Under each arm of a toy quadcopter the motor's leads lie in an open channel, and the motor sits loose-ended in a pod that is open below. This part closes both, gives the front corners their feet on the ground, and stops the motor from moving down when a propeller is pressed on with about 10 N. Take x from the motor's axis, negative inboard, and z from this part's lowest point. The arm is 5 mm wide with its underside at z 20 from x −27.1 to −7.3; from there the opening runs down the pod to z 3. Ledges 0.5 mm deep and 1.2 mm long lie at z 23.3 on both sides, at x −11.5 and −17.5. The pod's mouth is 9 mm in bore at z 3, with slots 3 mm wide at ±90° whose lower sills are at z 4.8. A third slot, also 3 mm wide, splits the mouth outboard up to z 10.5. The motor's end is at z 6.2, and its leads leave inboard. It must go on without tools, 400,000 times a year.

Going on without tools means snaps, so I mould it in PP. Four prongs, 0.8 mm thick, hook 0.45 mm over the arm's ledges. Over about 3.5 mm of free height they strain by 4 to 5 % going on, which PP bears and ABS would not.

The cover itself is a 0.8 mm skin that follows the arm's underside and turns down the pod into a hollow foot. A plug with 0.05 mm of play a side centres the foot in the pod's mouth, and it is cut away inboard for the leads.

Two stools rise from the foot to the motor's end at z 6.2, joined by a thin web. Each has a barb that reaches 0.55 mm over its sill. Together the barbs have about 5 mm² in shear, so 10 N gives 2 MPa. The web keeps the stools from giving, so it is the pod's mouth, split inboard and outboard, that springs open by 0.55 mm a side to let the barbs pass. They sit 0.25 mm above the sills, so that they can click in.

Small windows under hooks and barbs let the mould's steel form their undersides, so no slides are needed.

The model, in CadQuery:

```python
"""Arm cover."""

import math
import cadquery as cq

DRAFT = 1.0
RIB_DRAFT = 0.6  # ribs, posts and bores
SHUT_OFF = 3.0  # edges of notches and windows, along which the mould's halves shut on each other
GAP = 0.15  # between mouldings that key into each other
POD_R, POD_BORE_R, POD_BOTTOM, POD_WIDEST, POD_TOP, POD_ROOF = 5.45, 4.5, 3, 23.3, 27, 0.8
POD_SILL = 4.8  # lower end of the two side slots, over which the foot hooks
ARM_W, ARM_BOTTOM, ARM_ROOT, CHANNEL_W = 5, 20, -27.1, 3.0
ARM_END = -33.3
SPINE = [(ARM_ROOT, ARM_BOTTOM), (-7.3, ARM_BOTTOM), (-6.9, 11), (-5.4, 8), (-5.2, POD_BOTTOM)]  # seam of the wire cover
SPINE_R, COVER_T, CLIPS, CLIP_W, CLIP_TOP = 2, 0.8, (-17.5, -11.5), 1.2, 24.5
FOOT_R, FOOT_H, FOOT_PLAY, FOOT_BARB, FOOT_HOOK_W, CLIP_BARB = 2.8, 1.6, 0.05, 0.55, 2.4, 0.5
FOOT_CATCH = POD_SILL + 0.25  # the foot's barbs have this room to click in over their sills
MOTOR_L = 20
MOTOR_TOP = POD_TOP - POD_ROOF
MOTOR_BOTTOM = MOTOR_TOP - MOTOR_L


def tan(degrees):
    return math.tan(math.radians(degrees))


def drafted(x0, x1, y0, y1, z0, z1, level=0.0, angle=0.0):
    """A block from z0 to z1 that has the given sides at level, and narrows upward by angle."""
    grow = (level - z0) * tan(angle)
    return (
        cq.Workplane("XY", origin=((x0 + x1) / 2, (y0 + y1) / 2, z0))
        .rect(x1 - x0 + 2 * grow, y1 - y0 + 2 * grow)
        .extrude(z1 - z0, taper=angle)
    )


def revolved(points):
    """A half section of (radius, z) points, turned about the pod's axis."""
    return cq.Workplane("XZ").polyline(points).close().revolve(360, (0, 0, 0), (0, 1, 0))


def pod_radius(z):
    return POD_R - (POD_WIDEST - z) * tan(RIB_DRAFT)


def spine(down=0.0, width=16):
    """All that lies above and outboard of the cover's seam, or of its outer face."""
    corners = [(ARM_END - 9, ARM_BOTTOM), *SPINE[1:], (SPINE[-1][0], -3), (9, -3), (9, 32), (ARM_END - 9, 32)]
    corners = [cq.Vector(x, z, 0) for x, z in corners]
    points = []
    for before, here, after in zip([corners[-1], *corners], corners, [*corners[1:], corners[0]]):
        a = (here - before).normalized().cross(cq.Vector(0, 0, 1))
        b = (after - here).normalized().cross(cq.Vector(0, 0, 1))
        point = here + (a + b) * (down / (1 + a.dot(b)))
        points.append((point.x, point.y))
    x, z = points[1]
    return (
        cq.Workplane("XZ")
        .polyline(points).close()
        .extrude(width / 2, both=True)
        .edges(cq.selectors.NearestToPointSelector((x, 0, z)))
        .fillet(SPINE_R - down)
    )


def clip_prong():
    """One of the cover's four prongs, with its hook, at x = 0 on the arm's +y side."""
    under, side = ARM_BOTTOM - COVER_T, ARM_W / 2 + 0.05
    bottom, half = under + 0.4, CLIP_W / 2
    top_half = half - (CLIP_TOP - bottom) * tan(DRAFT)
    prong = (
        cq.Workplane("XZ", origin=(0, side + COVER_T / 2, 0))
        .polyline([(-half, bottom), (half, bottom), (top_half, CLIP_TOP), (-top_half, CLIP_TOP)]).close()
        .extrude(COVER_T / 2, both=True)
        .edges("|Y and >Z").fillet(0.45)
    )
    z = POD_WIDEST + GAP  # hooks
    hook = (
        cq.Workplane("YZ")
        .polyline([(side - CLIP_BARB, z), (side + 0.1, z), (side + 0.1, z + 0.8), (side - CLIP_BARB, z + 0.3)]).close()
        .extrude((CLIP_W - 0.3) / 2, both=True)
    )
    return prong.union(hook)


def clip_window(top):
    """The way through the cover for the steel that forms the underside of each hook"""
    inner, outer, half = ARM_W / 2 - CLIP_BARB - GAP, ARM_W / 2 + 0.05, (CLIP_W - 0.2) / 2
    blade = drafted(-half, half, inner, ARM_W, ARM_BOTTOM - 2, top, POD_WIDEST + GAP, SHUT_OFF)
    return blade.intersect(cq.Workplane("XY").box(ARM_W, 2 * outer, 2 * CLIP_TOP))


def foot_windows(top):
    """The way through the foot's flange for the steel that forms the underside of each barb"""
    half = FOOT_HOOK_W / 2 + 0.1
    return drafted(-half, half, -POD_R - 1, POD_R + 1, 0, top, FOOT_CATCH, SHUT_OFF).cut(
        cq.Workplane("XY").circle(POD_BORE_R - FOOT_PLAY).extrude(top)
    )


def make_arm_cover():
    """Shuts the wire channel, clips to the arm's sides, and ends in the foot, which hooks into the pod and holds the motor up."""
    under, side = ARM_BOTTOM - COVER_T, ARM_W / 2 + 0.05
    bottom, half = POD_BOTTOM - COVER_T, ARM_W / 2
    low = half - (POD_WIDEST - bottom) * tan(RIB_DRAFT)
    part = (
        cq.Workplane("YZ", origin=(ARM_ROOT, 0, 0))
        .polyline([(-low, bottom), (low, bottom), (half, POD_WIDEST), (-half, POD_WIDEST)]).close()
        .extrude(-3 - ARM_ROOT)
        .intersect(spine(COVER_T))
        .cut(spine())
    )
    plate = drafted(
        CLIPS[0] - CLIP_W / 2 - COVER_T, CLIPS[1] + CLIP_W / 2 + COVER_T, -side - COVER_T, side + COVER_T, under, ARM_BOTTOM
    )
    part = part.union(plate.edges("|Z").fillet(0.4))

    prong, window = clip_prong(), clip_window(ARM_BOTTOM)
    for y0, y1 in ((side, side + COVER_T), (-side - COVER_T, -side)):
        part = part.union(drafted(CLIPS[0], CLIPS[1], y0, y1, ARM_BOTTOM - 0.4, ARM_BOTTOM + 1.2))
    places = [(x, turn) for x in CLIPS for turn in (0, 180)]
    for x, turn in places:
        part = part.union(prong.rotate((0, 0, 0), (0, 0, 1), turn).translate((x, 0, 0)))
    for x, turn in places:
        part = part.cut(window.rotate((0, 0, 0), (0, 0, 1), turn).translate((x, 0, 0)))

    # foot and plug
    flange, plug = pod_radius(POD_BOTTOM), POD_BORE_R - FOOT_PLAY
    foot = revolved([
        (0, 0), (FOOT_R - 0.8, 0), (FOOT_R, POD_BOTTOM - COVER_T), (flange, POD_BOTTOM - COVER_T), (flange, POD_BOTTOM), (plug, POD_BOTTOM),
        (plug, POD_BOTTOM + FOOT_H - 0.3), (plug - 0.3, POD_BOTTOM + FOOT_H), (plug - COVER_T, POD_BOTTOM + FOOT_H), (plug - COVER_T, POD_BOTTOM),
        (FOOT_R - 0.4, POD_BOTTOM), (FOOT_R - 1.2, COVER_T), (0, COVER_T),
    ])
    part = (
        part.union(foot)
        .union(drafted(SPINE[-1][0] - 0.3, -4, -ARM_W / 2 + 0.3, ARM_W / 2 - 0.3, POD_BOTTOM - COVER_T, POD_BOTTOM))
        .cut(drafted(-POD_BORE_R - 0.3, -3, -CHANNEL_W / 2, CHANNEL_W / 2, POD_BOTTOM, MOTOR_BOTTOM))
    )

    # two stools under the motor, each with a barb over its sill
    catch, tip = FOOT_CATCH, POD_BORE_R + FOOT_BARB
    stools = revolved([
        (FOOT_R - 0.1, POD_BOTTOM - 0.2), (plug, POD_BOTTOM - 0.2), (plug, catch), (tip, catch), (tip, catch + 0.3), (plug - 0.1, MOTOR_BOTTOM),
        (FOOT_R, MOTOR_BOTTOM),
    ]).intersect(drafted(-FOOT_HOOK_W / 2, FOOT_HOOK_W / 2, -POD_R, POD_R, 0, MOTOR_BOTTOM, POD_BOTTOM, RIB_DRAFT))

    tie = [(FOOT_R - 1.2, COVER_T - 0.2), (FOOT_R + 0.2, POD_BOTTOM - 0.2), (FOOT_R + 0.2, MOTOR_BOTTOM - 0.8)]  # web from stool to stool
    web = (
        cq.Workplane("YZ")
        .polyline([*tie, *((-y, z) for y, z in reversed(tie))]).close()
        .extrude(COVER_T, both=True)
        .intersect(drafted(-COVER_T / 2, COVER_T / 2, -POD_R, POD_R, 0, MOTOR_BOTTOM, MOTOR_BOTTOM, RIB_DRAFT))
    )
    return part.union(stools).union(web).cut(foot_windows(POD_BOTTOM))


result = make_arm_cover()
```
